In a robot arm, three of the joints are belt driven by a 60 mm square servo motor. On two of them this part holds the motor to the casting and lets the belt be tensioned. 400 a year.

Datum: motor axis, y along the belt adjustment and within 25° of the driven pulley, heights from the casting's pads (mm).
- Motor: 1.6 kg, mounting face level with the pads; 50 spigot, 2.5 high; four M5 clearance holes on a 70 circle, at 45°; screws come from the motor's side.
- Casting: window 64 wide, 67 along y; M4 threads at (20,39), (-20,39), (20,-39) on one joint, and with y reversed on the other.
- Belt adjustment: 1.5 each way along y. A fixed block, 20 wide, from y = 39.5 to 48.5, holds an M3 screw that pushes toward -y at height 2.7.
- The belt and its pulley flange pass 17 above the pads.
- Peak: 2.2 N m on a belt pitch radius of 19.1.
- Clamping screws have 12 mm washers.

The peak belt pull is 2.2 / 0.0191 = 115 N, so strength is easy. Threads and stiffness decide. A 5 mm steel plate gives the M5 motor screws 5 / 0.8 = 6 turns, and puts its edge squarely in front of the M3 screw at 2.7 mm.

The outline is laser cut from S235: a 66 mm square with three ears that reach out to the casting's threads. Each ear has a 4.5 mm slot with 1.5 mm of travel each way, and is 13 mm wide, so the 12 mm washer stays supported. A straight edge beside the ears, top and bottom, takes the tensioning screw; turned over, the plate fits the other joint.

A laser-cut hole isn't true enough to locate a motor, so the centre is cut 1 mm small and bored to 50 mm, and the M5 holes are tapped on the mill too. Once clamped, three M4 screws at 5.6 kN hold 3 × 5.6 × 0.15 = 2.5 kN by friction.

The part in FreeCAD (millimetres):

```python
"""Motor plate 60."""

import math
import FreeCAD as App
import Part
from FreeCAD import Vector

LEAD_IN = 0.5

# Motor
corner = 7
spigot = 50
circle = 70
screw = 5

# Plate
thick = 5
half = 33
ears = [(20, 39), (-20, 39), (20, -39)]
clear = 4.5
ear_r = 6.5

SLOT_TRAVEL = 1.5  # each way along y


def polar(r, angle):
    return (r * math.cos(math.radians(angle)), r * math.sin(math.radians(angle)))


def bolts(circle, count, first=0):
    return [polar(circle / 2, first + 360 * k / count) for k in range(count)]


def slot(a, b, travel, r, h0, h1):
    """A slot along y, its end centres `travel` each way from (a, b)."""
    low, high = b - travel, b + travel
    right = Part.LineSegment(Vector(a + r, low, h0), Vector(a + r, high, h0))
    top = Part.Arc(Vector(a + r, high, h0), Vector(a, high + r, h0), Vector(a - r, high, h0))
    left = Part.LineSegment(Vector(a - r, high, h0), Vector(a - r, low, h0))
    bottom = Part.Arc(Vector(a - r, low, h0), Vector(a, low - r, h0), Vector(a + r, low, h0))
    outline = Part.Wire([c.toShape() for c in (right, top, left, bottom)])
    return Part.Face(outline).extrude(Vector(0, 0, h1 - h0))


def plate_blank():
    """A motor plate as cut. Its slots let the belt be tensioned"""
    blank = Part.makeBox(2 * half, 2 * half, thick, Vector(-half, -half, 0))
    blank = blank.makeFillet(corner, [e for e in blank.Edges if e.BoundBox.ZLength > thick / 2])
    blank = blank.multiFuse([slot(a, b - math.copysign(5, b), 5 + SLOT_TRAVEL, ear_r, 0, thick) for a, b in ears])
    blank = blank.removeSplitter()
    return blank.cut([slot(a, b, SLOT_TRAVEL, clear / 2, -1, thick + 1) for a, b in ears])


# motor spigot
r = spigot / 2
profile = [(0, -1), (r, -1), (r, thick - LEAD_IN), (r + 2 * LEAD_IN, thick + LEAD_IN), (0, thick + LEAD_IN), (0, -1)]
section = Part.Face(Part.makePolygon([Vector(x, 0, z) for x, z in profile]))
spigot_bore = section.revolve(Vector(0, 0, 0), Vector(0, 0, 1), 360)

# motor screws
motor_screws = [Part.makeCylinder(screw / 2, thick + 2, Vector(x, y, -1)) for x, y in bolts(circle, 4, 45)]

result = plate_blank().cut([spigot_bore] + motor_screws)
Part.show(result)
```
